The front of our cleaning robot has a service opening to the circuit boards. Its cover also carries the forward sensors and main switch.

Datum: the middle of the shell's upright seat, 448 mm over the floor. The seat's outline is 280 × 176 mm with 16 mm corners, with screw bosses at ±128 and ±76 mm.

- Depth camera, on end: body 104 × 24 × 22 mm, front screws M3, 94 mm apart, nose 80 × 18 mm. Middle of the body's front face 10 mm ahead and 12 mm up, looking 10° down. It sees 87° upright, and needs the floor and 0.69 m of height from 0.35 m on.
- Two stair sensors, 13.8 mm round, ±95 mm across, 20 mm up.
- Rocker switch, snap-in, 19.2 × 12.9 mm cut-out, at −95 and −60 mm.

The bumper's face is 27 mm ahead; stay behind it. Splashes and knocks; opened for repairs. 2,000 a year.

Most of this is a flat cover, 2.5 mm thick, on the shell's seat. The camera is what shapes it. Behind a flat panel, a camera tilted by 10° would look through a deep slot, and the edges would cut into its 87°. So the panel has a hollow wedge whose face is square to the view. It stands about 22 mm out at the top, inside the bumper's 27, and runs out into the panel at its foot. The camera screws to the back of that face, with its nose in a slot of 19 × 80.2 mm.

At 0.35 m the upper edge of the view is 33.5° up: 460 + 350 × tan 33.5° = 692 mm, as asked.

Injection moulding in ABS gives wedge, slot, sensor holes and switch cut-out in one shot. The wedge's sides have draft, and the gate is at the lower edge.

Four screws from the front hold it, so the boards can be reached with nothing else taken off.

The part in CadQuery (millimetres):

```python
"""Front panel."""

import math
import cadquery as cq

SIDES = (-1, 1)


def mirrored(*points):
    """Each point on the left, then on the right."""
    return [(side * p[0], *p[1:]) for p in points for side in SIDES]


LEAF = 2.5
PANEL_W = 280
PANEL_H = 176
PANEL_SCREWS = mirrored((128, -76), (128, 76))
CAMERA_AT, CAMERA_TILT, CAMERA_EARS = (0, 10, 12), 10, mirrored((47, 0))  # on end, its 87 degrees take in the floor and the robot's whole height from 0.35 m on
STAIR_EYES, STAIR_EYE_D, SWITCH_AT = mirrored((95, 20)), 14, (-95, -60)


def oblong(w, h, r):
    """A rounded rectangle."""
    return cq.Sketch().rect(w, h).vertices().fillet(r)


def pad(size, start, end, draft):
    """A rounded rectangle (width, height, radius) that narrows along Y from start to end by the draft."""
    w, h, r = size
    less = abs(end - start) * math.tan(math.radians(draft))
    return (
        cq.Workplane("XZ")
        .placeSketch(
            oblong(w, h, r).moved(cq.Location((0, 0, -start))),
            oblong(w - 2 * less, h - 2 * less, r - less).moved(cq.Location((0, 0, -end))),
        )
        .loft(ruled=True)
    )


CAMERA_SEAT = cq.Location(CAMERA_AT, (1, 0, 0), -CAMERA_TILT)


def camera_pod(wall):
    """About the camera's seat."""
    pod = pad((36 - 2 * wall, 140 - 2 * wall, 8 - wall), LEAF - wall, -30, -3).translate((0, 0, -12))
    return pod.val().moved(CAMERA_SEAT)


window, *screws = [
    (0, (CAMERA_SEAT * cq.Location((0, LEAF / 2, x))).toTuple()[0][2])
    for x, _ in ((0, 0), *CAMERA_EARS)
]

# the pod stands only in front of the panel's back
front = cq.Workplane("XY").box(PANEL_W, 60, PANEL_H, centered=(True, False, True))
pod = cq.Workplane(obj=camera_pod(0)).intersect(front)

result = (
    pad((PANEL_W, PANEL_H, 16), 0, LEAF, 1)
    .union(pod)
    .cut(camera_pod(LEAF))
    .pushPoints([window])
    .placeSketch(oblong(19, 80.2, 8))
    .cutBlind(-30)
    .pushPoints([SWITCH_AT])
    .placeSketch(oblong(19.2, 12.9, 0.3))
    .cutBlind(-30)
    .pushPoints(PANEL_SCREWS)
    .circle(4.4 / 2)
    .cutBlind(-30)
    .pushPoints(screws)
    .circle(3.8 / 2)
    .cutBlind(-30)
    .pushPoints(STAIR_EYES)
    .circle(STAIR_EYE_D / 2)
    .cutBlind(-30)
)
```
